A spraying drone stands on a low frame that lifts it clear of stubble. Each side of the frame has two level rails, one straight above the other, and I need the upright that joins them. The rails are aluminium 6061 square tube, 16 mm wide with 1 mm walls. Measured up from the ground, the lower rail's top face is at 16 mm and the upper rail's underside at 134 mm. Each rail has a 4 mm hole in the face toward the upright, centred on it.

In a hard landing one upright may take 464 N downward, and 58 N sideways at its top. It stands in mud and wet stubble. We need 600 a year.

The upright has to fill 118 mm between two thin-walled rails and stay square under a side load. I saw it from the same 16 x 1 mm square tube in 6061-T6 and weld it at both ends. At equal width its side walls stand over the rails' side walls, so the load passes from wall to wall and doesn't dent the 1 mm faces.

With both ends fixed, bending is 58 × 118 / 2 = 3.4 N m, about 12 MPa on a section modulus of 280 mm³; the 464 N adds 8 MPa on 59 mm². That is low even with the metal softened beside the welds. The ends are cut square and need no holes, since the rails' holes let the hot air out while the second end is closed.

The part in CadQuery (millimetres):

```python
"""Riser post; z = 0 is its lower end, 16 mm above the ground."""

import cadquery as cq

RISER_W = 16
RISER_WALL = 1
RISER_CORNER = 1
RISER_TOP = 150
RISER_POST_L = RISER_TOP - 2 * RISER_W

post = (
    cq.Workplane("XY")
    .rect(RISER_W, RISER_W)
    .extrude(RISER_POST_L)
    .edges("|Z")
    .fillet(RISER_CORNER)
)
bore = (
    cq.Workplane("XY")
    .rect(RISER_W - 2 * RISER_WALL, RISER_W - 2 * RISER_WALL)
    .extrude(RISER_POST_L)
)

result = post.cut(bore)
```
